Each drive wheel of a robotic mower turns on the shaft of a gearmotor inside the tub. The flange closes the tub's opening and supports the shaft. Datum: the tub's mounting face on the wheel axis, z outward, mm.

- The tub offers a tube end, 44 inside and 50.6 outside, and bosses for 4.2 screws at (±31, ±19).
- The gearbox, 42 in diameter, has its face at z 0, with a pilot 25 × 2 and four M3 threads on a 35 circle at 45°. Screw heads are 5.6 wide, each with an O-ring under it that seals its hole.
- Shaft 12; ball bearing 6901 (12 × 24 × 6); shaft seal 12 × 25 × 4.5.
- The wheel's hub turns from z 14.5 outward.
- Wheel load at z 35: 31 N steady, 280 N in a drop.
- Jets of water and wet grass, IP45.
- 60,000 a year.

There are 14.5 mm between tub and hub for gearbox pilot, bearing and seal, and the stack uses nearly all of it: pilot to z 2, bearing from 3.5 to 9.5, seal from 9.5 to 14. The bearing goes as far out as the seal allows, toward the wheel load.

Glass-filled nylon, moulded, is stiff enough for a 76 × 52 × 4 mm plate. One core forms the seats of bearing and seal, so they share an axis. The bearing bore is 24.4 mm with eight crush ribs at 23.9 mm, which grip the ring in spite of mould scatter.

The boss is 29.2 mm across at its tip and 29.4 mm at the plate. The gearbox screws allow no more, as their heads begin 14.7 mm from the axis. Four ribs tie it to the plate.

A groove 1.5 mm deep in the back takes a 45 × 2 O-ring, squeezed by a quarter on the tube's end. The gearbox screws pass through the plate inside that ring, so they must be the self-sealing kind; plain ones would let water in. The drop load is still to be tested.

The model, in build123d:

```python
"""Drive flange. Carries the gearbox, a support bearing and the shaft seal."""

import math
from build123d import *

def polar(r, angle, centre=(0, 0)):
    return (centre[0] + r * math.cos(math.radians(angle)), centre[1] + r * math.sin(math.radians(angle)))


def oblong(w, h, at=(0, 0)):
    return [(at[0] + i * w / 2, at[1] + j * h / 2) for i, j in ((1, -1), (1, 1), (-1, 1), (-1, -1))]


DRAFT = 1.5
PIN_DRAFT = 0.6
CLEAR = 4.6
MOUNT_HOLES = oblong(62, 38)
MOUNT_PLATE = 4
GEARBOX_PCD = 35
GEARBOX_PILOT = 25


def grown(points, by):
    """A polygon with each side moved out."""
    p = [Vector(*q[:2]) for q in points]
    way = math.copysign(1, sum(a.cross(b).Z for a, b in zip(p, p[1:] + p[:1])))
    out = [(b - a).normalized().cross(Vector(0, 0, way)) for a, b in zip(p, p[1:] + p[:1])]
    return [tuple(q + (m + n) * (by / (1 + m.dot(n))))[:2] for q, m, n in zip(p, out[-1:] + out, out)]


def ring(points, z, r=0.0, grow=0.0):
    """A polygon at height z with corners of radius r, moved out by grow."""
    p = [Vector(*q, z) for q in grown(points, grow)]
    if not r:
        return Wire.make_polygon(p)
    way, arcs = sum(a.cross(b).Z for a, b in zip(p, p[1:] + p[:1])), []
    for a, b, c in zip(p[-1:] + p, p, p[1:] + p[:1]):
        u, v = (a - b).normalized(), (c - b).normalized()
        radius, half = max(r + math.copysign(1, way * v.cross(u).Z) * grow, 0.3), math.radians(u.get_angle(v)) / 2
        arcs.append((b + u * (radius / math.tan(half)), b + (u + v).normalized() * (radius / math.sin(half) - radius), b + v * (radius / math.tan(half))))
    return Wire([e for arc, after in zip(arcs, arcs[1:] + arcs[:1]) for e in (Edge.make_three_point_arc(*arc), Edge.make_line(arc[2], after[0]))])


def drafted(points, z0, z1, r=0.0, grow=0.0, draft=DRAFT):
    """A prism that has this outline at z0 and narrows toward z1."""
    if not draft:
        return Solid.extrude(Face(ring(points, z0, r, grow)), (0, 0, z1 - z0))
    return Solid.make_loft([ring(points, z0, r, grow), ring(points, z1, r, grow - abs(z1 - z0) * math.tan(math.radians(draft)))], ruled=True)


def cone(at, z0, z1, d, draft=PIN_DRAFT):
    """A core pin of diameter d at z0, which narrows toward z1."""
    plane, high = Plane((*at[:2], z0), x_dir=(1, 0, 0), z_dir=(0, 0, z1 - z0)), abs(z1 - z0)
    return Solid.make_cone(d / 2, d / 2 - high * math.tan(math.radians(draft)), high, plane) if draft else Solid.make_cylinder(d / 2, high, plane)


def post(at, tip, root, d):
    """A boss of diameter d at its tip, which widens toward its root."""
    return cone(at, tip, root, d, -PIN_DRAFT)


def bore(at, z0, z1, d):
    return cone(at, z0, z1, d, 0)


def rib(a, b, root, tip, thick=1.8):
    """A drafted rib from a to b."""
    side = (Vector(*b[:2]) - Vector(*a[:2])).normalized().cross(Vector(0, 0, thick / 2))
    return drafted([tuple(Vector(*p[:2]) + side * k)[:2] for p, k in ((a, 1), (b, 1), (b, -1), (a, -1))], root, tip, draft=PIN_DRAFT)


def bearing_seat(z0, z1, d, grip):
    """A drafted bore, open at z1, with eight crush ribs that grip a ring of diameter d as far as grip."""
    lead_in = [(d / 2 - 0.045, z0 - 1), (d / 2 + 1, z0 - 1), (d / 2 + 1, grip + 0.4), (d / 2 + 0.3, grip + 0.4), (d / 2 - 0.045, grip - 0.6)]
    return post((0, 0), z0, z1, d + 0.4) - [across(lead_in, -0.8, 0.8).rotate(Axis.Z, 45 * k) for k in range(8)]


def across(profile, x0=-250, x1=250):
    """A side profile (y, z), carried through from x0 to x1."""
    return Solid.extrude(Face(Wire.make_polygon([(x0, *p) for p in profile])), (x1 - x0, 0, 0))


def turned(profile, at=(0, 0)):
    """A profile (r, z), turned about an upright axis."""
    return Solid.revolve(Face(Wire.make_polygon([(at[0] + r, at[1], z) for r, z in profile])), 360, Axis((*at, 0), (0, 0, 1)))


with BuildPart() as flange:
    add(drafted(oblong(76, 52), 0, MOUNT_PLATE, 7))
    add(post((0, 0), 14, 1, 29.2))
    add([rib(polar(14, a), polar(35, a), 1, 8, 2.2) for a in (-15, 15, 165, 195)])
    add([bore((0, 0), 0, 2, GEARBOX_PILOT + 0.1), bore((0, 0), 0, 4, 20.5), bearing_seat(3.5, 9.5, 24, 9.2), post((0, 0), 9.5, 14, 25)], mode=Mode.SUBTRACT)
    add(turned([(22.3, 0), (25, 0), (25, 1.5), (22.3, 1.5)]), mode=Mode.SUBTRACT)  # O-ring 45 x 2
    with Locations(Plane.XY.offset(MOUNT_PLATE)):
        with Locations(*MOUNT_HOLES):
            Hole(CLEAR / 2)
        with PolarLocations(GEARBOX_PCD / 2, 4, 45):
            Hole(1.7)

result = flange.part
```
